Nine lines run up the hollow waist of a robot and twist by 165° each way between a fixed grip below and a turning grip above. In each grip two stiff discs, 104 mm across, are drawn together by two M5 screws at (0, ±44) from the centre. Design what goes between them to hold the lines without harming their jackets.

The lines stand on a 48 mm circle, anticlockwise from +x in steps of 36°: 5, 7, 11, 9, 10, 7, 11, 7 and 11 mm in diameter; the tenth place is empty. The discs' own holes are 1 mm larger than the lines. Keep the gap between the discs under 8 mm.

The lines must neither slide nor turn in the grip. Expect oil mist and 5 to 40 °C. 120 pieces a year.

Rubber between two plates bulges sideways when squeezed, and that can do the gripping. The piece is a 6 mm ring of NBR, which stands oil, drawn down by about 1 mm.

Each hole is 0.5 mm smaller than its line, so it grips a little even before the screws are tight. The ring is 68 mm outside with a 28 mm bore. That leaves 4.75 mm of rubber both inside and outside the largest holes, so the squeeze reaches a line evenly. Between neighbouring holes at least 5 mm remains.

Twisting lines would turn a plain ring. Two ears of 8 mm radius therefore reach out to the discs' screws, which pass through them.

At 120 a year a mould isn't worth having. The outline and all holes are cut from sheet by laser, and another set of lines only needs another cutting file.

The model, in build123d:

```python
"""Grip rubber."""

import math
from functools import cache
from build123d import *

WAIST_CABLES = (5, 7, 11, 9, 10, 7, 11, 7, 11)
WAIST_CABLE_CIRCLE = (10, 48, 0)
GRIP_DISC_SCREWS = [(0, -44), (0, 44)]
GRIP_RUBBER = (28, 68, 6)
GRIP_EAR = 8
CLAMP_BITE = 0.5
THREADS = {3: (0.5, 3.4, 5.5, 2.5, 6.5), 4: (0.7, 4.5, 7, 3, 8), 5: (0.8, 5.5, 8.5, 4, 10), 6: (1, 6.6, 10, 5, 11), 8: (1.25, 9, 13, 6, 14),
           10: (1.5, 11, 16, 8, 17), 12: (1.75, 13.5, 18, 10, 20), 16: (2, 17.5, 24, 14, 26)}


def polar(radius, angle):
    return radius * math.cos(math.radians(angle)), radius * math.sin(math.radians(angle))


def ring(count, circle, first=0):
    return [polar(circle / 2, first + 360 * k / count) for k in range(count)]


def tangents(discs):
    """The straights of a string laid anticlockwise round the circles: start, end and heading of each."""
    lines = []
    for (x0, y0, r0), (x1, y1, r1) in zip(discs, discs[1:]):
        heading = math.atan2(y1 - y0, x1 - x0) + math.asin((r0 - r1) / math.hypot(x1 - x0, y1 - y0))
        out = Vector(math.sin(heading), -math.cos(heading))
        lines.append((Vector(x0, y0) + out * r0, Vector(x1, y1) + out * r1, heading))
    return lines


def string(discs):
    edges, lines = [], tangents(discs)
    for k, (start, end, heading) in enumerate(lines):
        if (end - start).length > 1e-6:
            edges.append(Edge.make_line(start, end))
        if k + 1 < len(lines) and (lines[k + 1][0] - end).length > 1e-6:
            edges.append(Edge.make_tangent_arc(end, (math.cos(heading), math.sin(heading), 0), lines[k + 1][0]))
    return edges


def face_of(edges, plane):
    face = Face(Wire(edges))
    return plane * (face if face.normal_at().Z > 0 else -face)


def wrap(discs, plane=Plane.XY):
    """The face inside a closed string round the circles (x, y, radius)."""
    edges = string([*discs, *discs[:2]])
    return face_of(edges[:len(edges) - len(string(discs[:2]))], plane)


def top(z):
    return Plane.XY.offset(z)


def holes(points, d, plane, depth, lead_in=0):
    """Plain holes down from the plane."""
    with Locations(*(plane.location * Pos(x, y) for x, y in points)):
        Cylinder(d / 2, depth, align=(Align.CENTER, Align.CENTER, Align.MAX), mode=Mode.SUBTRACT)
        if lead_in:
            Cone(d / 2, d / 2 + lead_in, lead_in, align=(Align.CENTER, Align.CENTER, Align.MAX), mode=Mode.SUBTRACT)


def clearance(points, thread, plane, depth, sunk=0):
    holes(points, THREADS[thread][1], plane, depth)
    if sunk:
        holes(points, THREADS[thread][4], plane, sunk)


CENTRE = [(0, 0)]


def cable_holes(thickness, play):
    for at, cable in zip(ring(*WAIST_CABLE_CIRCLE), WAIST_CABLES):
        holes([at], cable + play, top(thickness), thickness)


@cache
def make_grip_rubber():
    """The discs' screws pass through its ears, and keep it from turning."""
    bore, d, thickness = GRIP_RUBBER
    with BuildPart() as rubber:
        extrude(wrap([disc for ear in GRIP_DISC_SCREWS for disc in ((*ear, GRIP_EAR), (0, 0, d / 2))]), thickness)
        holes(CENTRE, bore, top(thickness), thickness)
        cable_holes(thickness, -CLAMP_BITE)
        clearance(GRIP_DISC_SCREWS, 5, top(thickness), thickness)
    return rubber.part


result = make_grip_rubber()
```
